Design the hub that joins a robot finger's swivelling arm to its drive shaft. It passes on 2.3 N m of torque and 5.4 N m of tilt. Heights run from the top of the shaft bearing's inner ring (bore 10), on which the hub stands. The shaft ends in a ground 8.03 square, 3.7 high, with an M4 thread 6.8 deep. The bearing's housing leaves an opening of 17 and reaches 0.7 high; a fixed lid beside it reaches 2.2, with a round clearance of 22.8. The arm lies 11.7 high. It is held by four M2 screws at ±6, ±6 and has a round pilot of 7.4, 1.5 long; a rib under it begins 12.8 from the axis and hangs 4.5 down. Sixty a year, used indoors and dry.

Tilt is the hard part, because a square alone would rock. One M4 cap screw, tightened to 2.5 N m, pulls the hub down with about 3 kN. Its foot, 12.8 across, bears on the inner ring from 10 outward, and that joint begins to open at 3,000 N x 2.58 mm = 7.7 N m, above the 5.4 needed.

The 8.00 socket is pressed onto the square, so there is no play. It is 4 deep, 0.3 more than the shaft's end, which makes sure that the foot seats first. I mill foot and socket in one set-up, from 6061-T6.

Above the foot, at 1.1, the body widens to 20, clear of housing and lid. It ends in a 25 mm square block 5.5 thick, which stays inside the arm's rib and holds the four M2 threads. The screw's head sinks into a 7.5 bore, whose mouth also centres the arm's pilot. Four more M2 threads in the sides are spare.

CAD program (CadQuery, mm):

```python
"""Finger hub. On a finger's swivel: its foot stands on the root bearing at z = 0. The threads in its sides are spare."""

import cadquery as cq

M2, M25, M3, M4 = 2, 2.5, 3, 4
PITCH = {M2: 0.4, M25: 0.45, M3: 0.5, M4: 0.7}
CLEAR = {M2: 2.2, M25: 2.7, M3: 3.4, M4: 4.5}
LEAD_IN = 0.3  # chamfer at seats and spigots
LIP_T = 0.7
ROOT_W = 5
ROOT_Z = 12.3
ROOT_FOOT = ROOT_Z + ROOT_W
ROOT_GAP = 0.4
ROOT_SQUARE = 8
ROOT_SQUARE_R = 1.1
FOOT_D, FOOT_H, SOCKET_DEPTH = 12.8, LIP_T + ROOT_GAP, 4
CHEEK_THREAD = 4.8
SWIVEL_Z = 93.5
HUB_L = 25
HUB_T = 5.5
HUB_SCREW_X = 9.8
ARM_SCREW = 6
ROOT_HEAD_BORE, ROOT_HUB_FLOOR = 7.5, 6  # in a finger's hub
THUMB_BORE = 20
ARM_Z = 122.5


def tapped(face, points, m, depth):
    """A blind thread, drilled two pitches deeper."""
    return (
        face.pushPoints(points)
        .hole(m - PITCH[m], depth + 2 * PITCH[m])
        .pushPoints(points)
        .hole(m, depth)
    )


def root_socket():
    return (
        cq.Workplane("XY")
        .rect(ROOT_SQUARE, ROOT_SQUARE)
        .extrude(SOCKET_DEPTH)
        .edges("|Z")
        .fillet(ROOT_SQUARE_R)
    )


ARM_HOLES = [(sx * ARM_SCREW, sy * ARM_SCREW) for sx in (1, -1) for sy in (1, -1)]

top = ARM_Z - SWIVEL_Z - ROOT_FOOT
hub = (
    cq.Workplane("XY")
    .circle(FOOT_D / 2)
    .extrude(FOOT_H)
    .union(cq.Workplane("XY", origin=(0, 0, FOOT_H)).circle(THUMB_BORE / 2).extrude(top - FOOT_H))
    .union(cq.Workplane("XY", origin=(0, 0, top - HUB_T)).rect(HUB_L, HUB_L).extrude(HUB_T))
    .cut(root_socket())
)
hub = (
    hub.faces(">Z")
    .workplane(origin=(0, 0, 0))
    .hole(ROOT_HEAD_BORE, top - ROOT_HUB_FLOOR)
    .faces(">Z")
    .edges("%CIRCLE")
    .chamfer(LEAD_IN)
)
hub = hub.faces(">Z").workplane(origin=(0, 0, 0)).hole(CLEAR[M4])
hub = tapped(hub.faces(">Z").workplane(origin=(0, 0, 0)), ARM_HOLES, M2, CHEEK_THREAD)
for side in (">Y", "<Y"):
    cheek = hub.faces(side).workplane(origin=(0, 0, top - HUB_T / 2))
    hub = tapped(cheek, [(x, 0) for x in (HUB_SCREW_X, -HUB_SCREW_X)], M2, CHEEK_THREAD)

result = hub
```
